At the bottom of each soldering head a bracket carries the bush that steadies a 12 mm sliding shaft, and also stops the slide's descent; 400 a year. Measured from the centreline on the front of the upright plate, the shaft stands 60 mm ahead and 22 mm to the right on one head, 22 mm to the left on the other, and one part must suit both. The bush's housing, 24 x 46 mm with the long side fore and aft, lies on top and is shifted slightly to centre it before two M4 screws, 34 mm apart, are tightened from below. A bumper 18 mm ahead on the centreline passes on about 300 N under power, the shaft leans with about 40 N, the upright plate offers M4 screws 40 mm apart, and the head's cover leaves 102 mm of width and 99 mm of depth.

To serve both heads, the bracket is made alike at top and bottom: turned over, its shaft hole moves from right to left. So the holes go straight through, and the rear threads sit at mid-thickness.

It is milled from 6061-T6, 70 x 90 mm and 10 mm thick, and left bare. The bumper's 300 N at 18 mm makes 5.4 N m. Tipping about the lower edge, 5 mm from the screws, that pulls about 540 N on each M4. The thickness also leaves 3 mm of metal around their threads.

The shaft passes through a 14 mm hole with 1 mm all round, since the bush does the guiding. The housing's screw holes are 4.8 mm, which lets it shift 0.4 mm any way while it is centred. The plate covers the housing's full footprint, and 9 mm remains to the front of the cover.

CAD program (build123d, mm):

```python
"""Foot plate."""

from itertools import product as combinations
from build123d import *

Y = Vector(0, 1, 0)
Z = Vector(0, 0, 1)
CUT = Mode.SUBTRACT


def pair(half, middle=0):
    return (middle - half, middle + half)


def grid(*axes):
    """Every point that the given coordinates make; each is one number or several."""
    return list(combinations(*(a if isinstance(a, (tuple, list)) else (a,) for a in axes)))


PLATE_Y = 476
FOOT_T = 10
FOOT_SCREWS = pair(20)
HOUSING_SCREWS = grid(0, pair(17))
SHAFT_D = 12
SHAFT_X = 22
SHAFT_Y = 416


def frame(origin, z=Z, x=None):
    return Plane(origin, x_dir=x, z_dir=z).location


def bosses(points, way, d, length, mode=Mode.ADD):
    with Locations(*(frame(p, way) for p in points)):
        Cylinder(d / 2, length, align=(Align.CENTER, Align.CENTER, Align.MIN), mode=mode)


def holes(points, way, d, depth):
    bosses(points, way, d, depth, CUT)


def profile(plane, corners, length, voids=(), radius=0, mode=Mode.ADD):
    """One section, less its voids, along the plane's normal."""
    with BuildSketch(plane) as section:
        Polygon(*corners, align=None)
        for void in voids:
            Polygon(*void, align=None, mode=CUT)
        if radius:
            fillet(section.vertices(), radius)
    extrude(section.sketch, length, dir=plane.z_dir, mode=mode)


def oblong(u, v):
    return [(u[0], v[0]), (u[1], v[0]), (u[1], v[1]), (u[0], v[1])]


def level(z):
    """The plane of x and y at a height; it looks up."""
    return Plane.XY.offset(z)


def on(plane, points):
    return [plane.from_local_coords(tuple(p)) for p in points]


def about(centres, points):
    return [(a + u, b + v) for a, b in centres for u, v in points]


top, shaft = level(FOOT_T / 2), [(SHAFT_X, SHAFT_Y - PLATE_Y)]
with BuildPart() as foot:
    profile(level(-FOOT_T / 2), oblong(pair(35), (SHAFT_Y - PLATE_Y - 30, 0)), FOOT_T, radius=2)
    holes(on(top, shaft), -Z, SHAFT_D + 2, FOOT_T)
    holes(on(top, about(shaft, HOUSING_SCREWS)), -Z, 4.8, FOOT_T)
    holes(grid(FOOT_SCREWS, 0, 0), -Y, 4, 10)

result = foot.part
```
